- Job: the long member along the top front edge of a robot's ball box. It ties side plate, two end wings, roof and two panel brackets together.
- Datum: middle of the member, on its bolt row. x runs along it.
- Front: flat plates against its face, held by M4 bolts right through at x = ±40, ±106, ±132 and ±158.
- Top: a flat roof 10 mm above the bolt row, held by vertical M4 screws at x = ±146, 10 mm behind the front face.
- Ends: walls with inner faces 336 mm apart.
- Room behind the front face: 25 mm.
- Load: an end-stop hit puts about 200 N lengthwise into the two outermost bolts at one end.
- If the member is hollow, a separate filler can support it at each bolt, and holds M4 threaded inserts for the roof screws.
- Dry indoor use. Two needed a year.

Plates meet this member on two faces at right angles, so a square section suits it. I take 20 x 20 mm extruded 6063-T6 with a 1.2 mm wall, sawn to 334 mm, which leaves 1 mm at each end wall. It weighs about 80 g; a solid bar would weigh 360 g.

The end-stop load goes through two M4 bolts, each bearing on two walls: 200 / (2 x 4 x 2 x 1.2) = 10 MPa, which is little for this alloy. So the thin wall is enough along its length. It would still dent under a tightened bolt, and that is what the filler is for.

All holes are 4.5 mm and go straight through: eight across and two upright. Each upright hole lies between two wing bolts, at least 12 mm from either, so the two directions never meet. Sawing and drilling are all the work there is, and the part needs no bending or welding.

The part in build123d (millimetres):

```python
"""Upper frame tube."""

from build123d import *

CLEAR = {2.5: 2.9, 3: 3.4, 4: 4.5, 5: 5.5, 6: 6.6, 8: 9}
THICK = 4
TUBE, TUBE_WALL, TUBE_R = 20, 1.2, 2
BOX_X = 168
BOX_BOTTOM = -180
FLOOR_TOP = BOX_BOTTOM + THICK
UPPER_TUBE_Z, LOWER_TUBE_Z = -97, FLOOR_TOP + TUBE / 2
SIDE_BOLTS = [(-40, UPPER_TUBE_Z), (40, UPPER_TUBE_Z), (0, LOWER_TUBE_Z)]
WING_BOLT_X = (132, 158)
ROOF_BOLT_X = 146
BRACKET_X = 106
UP = (0, 0, 1)
RIGHT = (1, 0, 0)
BACK = (0, 1, 0)
BOTH = (-1, 1)


def facing(at, way, x=None):
    """A place whose z points along way."""
    return Location(Plane(at, x or (BACK if abs(way[0]) > 0.9999 else RIGHT if abs(way[0]) < 1e-6 else Vector(UP).cross(Vector(way))), way))


def bores(points, way, d, depth):
    """Flat-ended holes that enter at the points from the side way."""
    with Locations(*[facing(p, way) for p in points]):
        Cylinder(d / 2, depth, align=(Align.CENTER, Align.CENTER, Align.MAX), mode=Mode.SUBTRACT)


BRACKET_SCREWS = [(s * BRACKET_X, z) for s in BOTH for z in (UPPER_TUBE_Z, LOWER_TUBE_Z)]


def frame_tube(ends, across, upright):
    """Square tube along x, with holes (x, d) through its sides and through its top."""
    with BuildPart() as tube:
        with BuildSketch(Plane.YZ.offset(ends[0])):
            RectangleRounded(TUBE, TUBE, TUBE_R)
            RectangleRounded(TUBE - 2 * TUBE_WALL, TUBE - 2 * TUBE_WALL, TUBE_R - TUBE_WALL, mode=Mode.SUBTRACT)
        extrude(amount=ends[1] - ends[0])
        for x, d in across:
            bores([(x, TUBE / 2, 0)], BACK, d, TUBE)
        for x, d in upright:
            bores([(x, 0, TUBE / 2)], UP, d, TUBE)
    return tube.part


UPPER_TUBE = ((1 - BOX_X, BOX_X - 1),
              [(x, CLEAR[4]) for x, z in SIDE_BOLTS + BRACKET_SCREWS if z == UPPER_TUBE_Z] + [(s * x, CLEAR[4]) for x in WING_BOLT_X for s in BOTH],
              [(s * ROOF_BOLT_X, CLEAR[4]) for s in BOTH])

result = frame_tube(*UPPER_TUBE)
```
